The door of a windowless simulator cabin is a 2 mm aluminium skin with two level folds, and it needs an upright stiffener near each side edge. Taking the lower fold as height 0, the skin stands upright to the second fold at 870 mm. Below, it leans inward by 21.5° down to −255 mm; above, by 29.9° up to 1,160 mm. The folds have an inside radius of 6 mm. A fixed frame laps 15 mm behind the door's ends. Four square tubes of 25 mm run across between the two stiffeners. A latch hook with two M6 threads bears on one of them, at heights 404 and 444 mm and 13 mm in from the skin, and pulls with up to 770 N. Eight stiffeners a year, in a dry room.

Bending a bar to two exact angles is slow and leaves it to be fitted by hand. Cut flat by laser and set on edge, a rib takes the door's profile straight from the drawing and also holds the folded skin to shape while it is welded. I use 5 mm 5052, which welds to the skin without trouble.

The rib is 25 mm deep, the same as the cross tubes, so the inside of the door is flush. Its ends stop 30 mm short of the door's, clear of the frame's lap. At the folds its outer corners are rounded to 12 mm, so that they don't ride on the skin's inside radius, and the inner corners to 20 mm.

Two 6.6 mm holes take the hook's screws and leave at least 8.7 mm of metal on either side. Both ribs get them, though only one carries the hook: then there is one piece to cut and no way to mix them up.

The part in build123d (millimetres):

```python
"""Door rib, drawn flat: y points up, with the lower fold (height 0) at y = 1440; x points outward from the cabin's middle, with the upright skin's inner face at x = 822."""

from functools import cache
from build123d import *

CLEAR = {3: 3.4, 4: 4.5, 6: 6.6, 8: 9, 10: 11, 12: 13.5, 16: 17.5, 20: 20.5}
PIVOT_Z = 1020
CARRIAGE_Z = 900
CARRIAGE_T = 30
CARRIAGE_TOP = CARRIAGE_Z + CARRIAGE_T
LUG_H = PIVOT_Z - CARRIAGE_TOP
CRADLE_Z, CRADLE_T = PIVOT_Z + LUG_H, 10
BELLY_Z, SKIN = CRADLE_Z + CRADLE_T, 2
JOIST_Z = BELLY_Z + SKIN
LEVELS = (JOIST_Z, 1440, 2310, 2718)
WALLS = {0: (695, 820, 820, 585), 36: (988, 1081, 1081, 785), 90: (1015, 1135, 1135, 745), 144: (988, 1081, 1081, 785),
         180: (695, 820, 820, 585), 225: (1220, 1315, 1315, 962), 270: (1240, 1350, 1350, 930), 315: (1220, 1315, 1315, 962)}
SIDE_X = WALLS[0][1]
RIB_T = 5
LIP = 15
SEAL_GAP = 2
DOOR_BOTTOM = 1185
DOOR_TOP = 2600
DOOR_RIB = 25
LEVER_AT = (-545, 1820)
HOOK_SCREWS = (24, 64)
HOOK_SCREW_Z = -15
LEAF_X = SIDE_X + SEAL_GAP + SKIN
HIGH = (Align.CENTER, Align.CENTER, Align.MAX)


def on_top(points, z):
    return [Pos(x, y, z) for x, y in points]


def outline(corners, plane=Plane.XY):
    """A sketch through corners (x, y) or (x, y, radius)."""
    with BuildSketch(plane) as sketch:
        Polygon(*[c[:2] for c in corners], align=None)
        for x, y, radius in (c for c in corners if len(c) == 3):
            fillet(sketch.vertices().sort_by_distance((x, y, 0))[0], radius)
    return sketch.sketch


def holes(places, diameter, depth):
    with Locations(*places):
        Cylinder(diameter / 2, depth, align=HIGH, mode=Mode.SUBTRACT)


def moved_left(points, distance):
    """An open line of points, moved square to itself."""
    ways = [(Vector(*b) - Vector(*a)).normalized() for a, b in zip(points, points[1:])]
    lefts = [Vector(-w.Y, w.X) for w in (ways[0], *ways, ways[-1])]
    shifts = [(a + b) * (distance / (1 + a.dot(b))) for a, b in zip(lefts, lefts[1:])]
    return [(x + s.X, y + s.Y) for (x, y), s in zip(points, shifts)]


def wall_line(facing, z0=LEVELS[0], z1=LEVELS[-1]):
    """The inner face's section (distance from the axis, height) between two heights."""
    points = list(zip(WALLS[facing], LEVELS))

    def at(z):
        (d0, low), (d1, high) = next(pair for pair in zip(points, points[1:]) if z <= pair[1][1])
        return d0 + (d1 - d0) * (z - low) / (high - low), z

    return [at(z0), *(p for p in points if z0 < p[1] < z1), at(z1)]


def eased(line, radius):
    return [line[0], *((*p, radius) for p in line[1:-1]), line[-1]]


DOOR_RIB_LINE = moved_left(wall_line(0, DOOR_BOTTOM + 2 * LIP, DOOR_TOP - 2 * LIP), -SEAL_GAP)


@cache
def make_door_rib():
    with BuildPart() as rib:
        extrude(outline(eased(DOOR_RIB_LINE, 12) + eased(moved_left(DOOR_RIB_LINE, DOOR_RIB), 20)[::-1]), RIB_T)
        holes(on_top([(LEAF_X + HOOK_SCREW_Z, LEVER_AT[1] + y) for y in HOOK_SCREWS], RIB_T), CLEAR[6], RIB_T)
    return rib.part


result = make_door_rib()
```
